A camera turret of about 2.1 kg hangs from a drone and pans without end round a fixed shaft. Measure downward from the underside of the plate that holds the shaft. The plate has four M3 clearance holes on a 25 mm circle. Two bearings of 17 × 26 × 5 mm sit at 4 to 9 and 12 to 17 mm, with a spacer between them. A second spacer follows to 21 mm, then a motor rotor with a 17 mm bore to 29 mm, and an M17 × 1 ring nut to 34 mm. An encoder ring with a 15 mm bore sits at 36.5 to 39.5 mm.

Inside goes a slip ring 12.4 mm in diameter and 26 mm long, with an 18 × 1.5 mm flange at the top. The turning housing is 32 mm across and ends at 4 mm. A 3 g jolt from the side bends the shaft by about 9 N m. Rain may run down from above. Build rate: 200 a year.

The slip ring inside and the bearings outside leave little wall, so the shaft wants a stiff metal that does not rust. I turn it from 303 stainless.

A 12.5 mm bore goes right through. In the 17 mm journal that leaves 2.25 mm of wall, and a side jolt makes 9 N m / 341 mm³ = 26 MPa. Below the bearings the wall thins to 1.5 mm at the thread's relief, where the turret's weight only pulls, and to 1.25 mm under the encoder ring, where that weight no longer passes.

A flange 32 mm across and 3 mm thick takes the plate's four screws in M3 threads. A small step under it, 19.5 mm across and 1 mm high, bears on the inner ring only and keeps the flange off the turning housing. That narrow gap also hinders rain.

The nut clamps rotor, spacers and bearings against this step. It carries the turret, so vibration must not loosen it. A lock washer's keyway, at least 1.5 mm deep, would leave 0.75 mm of wall at most, so I fit the nut with medium-strength threadlocker on degreased threads instead. At the top, a recess 1.5 mm deep holds the slip ring's flange, which the plate then closes in. The flange is just as thick, so the plate alone would not surely grip it, and the slip ring's body could turn and wind up its leads. I bond it with a few dots of thick epoxy round the flange's rim, wiped level before the plate goes on; silicone would not do, as its vapour can foul the slip ring's contacts.

The model, in CadQuery:

```python
"""Pan shaft. Z points up from the turret's tilt axis; the underside of the plate that holds the shaft is at z = 147."""

import cadquery as cq

TURRET_Z = 187
DECK_Z = 352
TURRET_BEARING = (17, 26, 5, 19.9)  # 6803
ROTOR_L = 8
SPACER_L = 4
PAN_STATOR_TOP = 128
PAN_TOP = 143
PAN_FLANGE = 32
PAN_SCREWS = 25
PAN_BORE = 12.5
PAN_RING = (15, 3)
PAN_ENCODER_Z = 109
DAMPER = (15, 15)
SPIDER_T = 3
SLIP_FLANGE = (18, 1.5)
SPIDER_Z = DECK_Z - DAMPER[1] - SPIDER_T - TURRET_Z


def threaded_end(d, start, length, way=1):
    """A relief groove, then a thread of pitch 1 with its lead-in."""
    r = d / 2
    return [(r - 0.75, start), (r - 0.75, start + 2 * way), (r, start + 2 * way), (r, start + (length - 0.7) * way), (r - 0.7, start + length * way)]


JOURNAL = TURRET_BEARING[0] / 2
PAN_LOW = PAN_STATOR_TOP + 2  # the lower bearing's underside
PAN_NUT = PAN_LOW - SPACER_L - ROTOR_L
RING_SEAT, PAN_END = PAN_ENCODER_Z + PAN_RING[1] / 2, PAN_ENCODER_Z - PAN_RING[1] / 2
PAN_SHAFT_OUT = [(PAN_FLANGE / 2, SPIDER_Z), (PAN_FLANGE / 2, PAN_TOP + 1), (JOURNAL + 1.25, PAN_TOP + 1), (JOURNAL + 1.25, PAN_TOP), (JOURNAL, PAN_TOP), (JOURNAL, PAN_NUT + 2.5),
                 *threaded_end(2 * JOURNAL, PAN_NUT + 2.5, PAN_NUT + 2.5 - RING_SEAT, -1), (PAN_RING[0] / 2 - 0.02, RING_SEAT), (PAN_RING[0] / 2 - 0.02, PAN_END + 0.3), (PAN_RING[0] / 2 - 0.3, PAN_END)]
PAN_SHAFT_IN = [(SLIP_FLANGE[0] / 2 + 0.1, SPIDER_Z), (SLIP_FLANGE[0] / 2 + 0.1, SPIDER_Z - SLIP_FLANGE[1]), (PAN_BORE / 2, SPIDER_Z - SLIP_FLANGE[1]), (PAN_BORE / 2, PAN_END)]


def make_pan_shaft():
    # The recess at the top is as deep as the slip ring's flange is thick; the plate closes it without a squeeze, so dots of epoxy hold the flange
    # The ring nut goes on with medium-strength threadlocker, as the wall is too thin for a lock washer's keyway
    return (
        cq.Workplane("XZ")
        .polyline([*PAN_SHAFT_OUT, *reversed(PAN_SHAFT_IN)])
        .close()
        .revolve(360, (0, 0, 0), (0, 1, 0))
        .faces(">Z")
        .workplane(origin=(0, 0, SPIDER_Z))
        .polarArray(PAN_SCREWS / 2, 45, 360, 4)
        .hole(3, SPIDER_Z - PAN_TOP)
    )


result = make_pan_shaft()
```
